A thumb steers a toy drone with this cap, which sits on the lever of a bought stick module. Heights are from the stick's pivot. The lever is 4 mm across with two flats 3 mm apart, from 7 mm up to its end at 14.5 mm. It tilts 23° each way on two axes. Round it, the remote's deck has an 18 mm opening, whose wall runs from 9.1 to 9.8 mm height; the deck's top is at 10.6 mm. The cap should hide the inside of the remote at any tilt. The module stays within 10.7 mm of the pivot wherever it rises above pivot height. A switch beside it, 11.5 mm out, has its top 1.15 mm below the pivot. The thumb must not slip. With two in each remote, 400,000 are needed a year.

A skirt shaped as part of a ball about the pivot keeps the same gap at every tilt. Its outer radius of 12.4 mm clears the opening's edge by 0.4 mm, and its inner radius of 11.3 mm clears the module.

The skirt ends 66° from the stick's axis. At a diagonal push of 28°, where the head meets the deck, its rim dips 0.9 mm below the pivot and still passes over the switch. The price is a slit on the far side, about 0.5 mm wide at 23° and 1.4 mm at 28°.

The head is 15 mm across and dished 1.2 mm, with four groups of five small ribs for grip. The 6.4 mm neck has a flatted bore, 0.05 mm tight on the lever over 5.4 mm, so the cap cannot turn.

I mould it in ABS. Head and skirt overhang the neck, so two slides close round it.

CAD program (CadQuery, mm):

```python
"""Stick cap."""

import math
import cadquery as cq

CAP_D = 15
CAP_NECK_D = 6.4
CAP_SKIRT_R = 12.4
CAP_FROM = 15.6
CAP_TOP = 18.6
CAP_SKIRT_ANGLE = 66  # the skirt's rim from the stick's axis: it passes over the shoulder switch when the stick is pushed forward and outward
TICK_R, TICK_L, TICK_W, TICK_STEP, TICKS = 5.45, 0.9, 0.4, 8, 5  # four groups of grip ribs in the cap's dish
LEVER_D = 4
LEVER_FLATS = 3
LEVER_TOP = 14.5


def lever_end(z0, z1, tight=0):
    """The stick lever's end: round, with two flats."""
    flats = cq.Workplane("XY", origin=(0, 0, z0)).rect(LEVER_D, LEVER_FLATS - tight).extrude(z1 - z0)
    return cq.Workplane("XY", origin=(0, 0, z0)).circle((LEVER_D - tight) / 2).extrude(z1 - z0).intersect(flats)


def cap_body():
    """The stick cap's skirt, neck and dished head; z = 0 is the stick's pivot."""
    on = lambda r, degrees: (r * math.sin(math.radians(degrees)), r * math.cos(math.radians(degrees)))
    outer, inner, neck, head = CAP_SKIRT_R, CAP_SKIRT_R - 1.1, CAP_NECK_D / 2, CAP_D / 2
    at_neck = lambda r: (neck, math.sqrt(r * r - neck * neck))
    rim = on(outer, CAP_SKIRT_ANGLE)
    inner_rim = (math.sqrt(inner**2 - rim[1] ** 2), rim[1])
    # the dish is a sphere, level at the axis
    dish_r = ((head - 1.5) ** 2 + 1.2**2) / (2 * 1.2)
    x, drop = on(dish_r, math.degrees(math.asin((head - 1.5) / dish_r)) / 2)
    dish_middle = (x, CAP_TOP - 1.2 + dish_r - drop)
    return (
        cq.Workplane("XZ")
        .moveTo(*rim)
        .threePointArc(on(outer, 40), at_neck(outer))
        .lineTo(neck, CAP_FROM - 0.6)
        .lineTo(head - 0.7, CAP_FROM)
        .threePointArc((head, CAP_FROM + 1.4), (head - 0.9, CAP_TOP))
        .lineTo(head - 1.5, CAP_TOP)
        .threePointArc(dish_middle, (0, CAP_TOP - 1.2))
        .lineTo(0, inner - 2.5)
        .lineTo(neck - 0.1, inner - 2.5)
        .lineTo(*at_neck(inner))
        .threePointArc(on(inner, 40), inner_rim)
        .close()
        .revolve(360, (0, 0, 0), (0, 1, 0))
    )


# the lever's socket, chamfered at its mouth
mouth = CAP_SKIRT_R - 1.1 - 2.5
cap = (
    cap_body()
    .cut(lever_end(0, LEVER_TOP, 0.05))
    .edges(cq.selectors.BoxSelector((-2.5, -2.5, mouth - 0.1), (2.5, 2.5, mouth + 0.1), boundingbox=True))
    .chamfer(0.3)
)
for middle in (30, 120, 210, 300):
    ticks = (
        cq.Workplane("XY", origin=(0, 0, CAP_TOP - 0.6))
        .polarArray(TICK_R, middle - TICK_STEP * (TICKS - 1) / 2, TICK_STEP * (TICKS - 1), TICKS)
        .rect(TICK_L, TICK_W)
        .extrude(0.65, taper=3)
    )
    cap = cap.union(ticks)

result = cap
```
